- The hand of a small humanoid robot: it should look like a gripping hook, curled toward the body.
- It carries nothing; pupils will tug at it now and then.
- Distances are from the elbow, along the forearm.
- Forearm: 1 mm PVC sheet that ends at 19 mm. Its inner face is flat from 3.6 mm below the elbow's line to 5 mm above it.
- The hand's outermost point should lie 24 to 30 mm from the elbow.
- One shape should serve left and right.
- 600 a year, at the lowest possible cost.

With no payload, looks and price decide. A plain strip of 1 mm PVC, 5 mm wide, is cut on a steel-rule die and bent hot twice. A strip with straight edges and no holes has no left or right, so one die and one form make both hands.

The strip starts 12.5 mm from the elbow and lies on the forearm's inner face for 6.5 mm. That gives about 32 mm² of glue, PVC on PVC, against a pupil's tug. At 5 mm wide it fits the flat part of the forearm.

Beyond the forearm it runs straight for a few millimetres, then turns inward by 65° and by 65° again. Two equal bends read as a curled hand, and the flats after each bend are both about 3 mm long. The outermost point comes 26 mm from the elbow. The inside radius is 1 mm, equal to the sheet's thickness.

CAD program (FreeCAD, mm):

```python
"""Hook. x runs along the forearm from the start of the strip, 12.5 mm from the elbow; z = 0 is the glued face, and the body lies toward -z."""

import math

import FreeCAD as App
import Part
from FreeCAD import Vector

T = 1  # rigid PVC
BEND = 1  # inside radius of a hot bend
HOOK_W = 5
HOOK_RUNS = (11.5, 4.8, 3.9)
HOOK_BEND = 65


def toward(start, length, angle):
    a = math.radians(angle)
    return start + Vector(length * math.cos(a), 0, length * math.sin(a))


def run(start, *legs):
    """Corners of a line that goes on by (length, direction) for each leg."""
    line = [start]
    for length, angle in legs:
        line.append(toward(line[-1], length, angle))
    return line


MID = T / 2
HOOK_LINE = run(Vector(0, 0, -MID), *[(length, -i * HOOK_BEND) for i, length in enumerate(HOOK_RUNS)])


def folded(points, radius=BEND):
    """Section of a strip that is bent clockwise at each corner of its middle line."""
    ways = [(b - a).normalize() for a, b in zip(points, points[1:])]
    lefts = [Vector(-way.z, 0, way.x) for way in ways]
    sides = []
    for off in (MID, -MID):
        side = []
        here = points[0] + lefts[0] * off
        for corner, a, b, left_a, left_b in zip(points[1:], ways, ways[1:], lefts, lefts[1:]):
            setback = (radius + MID) * math.tan(a.getAngle(b) / 2)
            start = corner - a * setback + left_a * off
            end = corner + b * setback + left_b * off
            centre = corner - a * setback - left_a * (radius + MID)
            middle = centre + (left_a + left_b).normalize() * (radius + MID + off)
            side.append(Part.LineSegment(here, start).toShape())
            side.append(Part.Arc(start, middle, end).toShape())
            here = end
        side.append(Part.LineSegment(here, points[-1] + lefts[-1] * off).toShape())
        sides.append(side)
    first, last = [
        Part.LineSegment(point + left * MID, point - left * MID).toShape()
        for point, left in ((points[0], lefts[0]), (points[-1], lefts[-1]))
    ]
    return Part.Face(Part.Wire([first] + sides[0] + [last] + sides[1][::-1]))


line = HOOK_LINE
width = HOOK_W
radius = BEND

section = folded(line, radius).translated(Vector(0, -width / 2, 0))

result = section.extrude(Vector(0, width, 0))
Part.show(result)
```
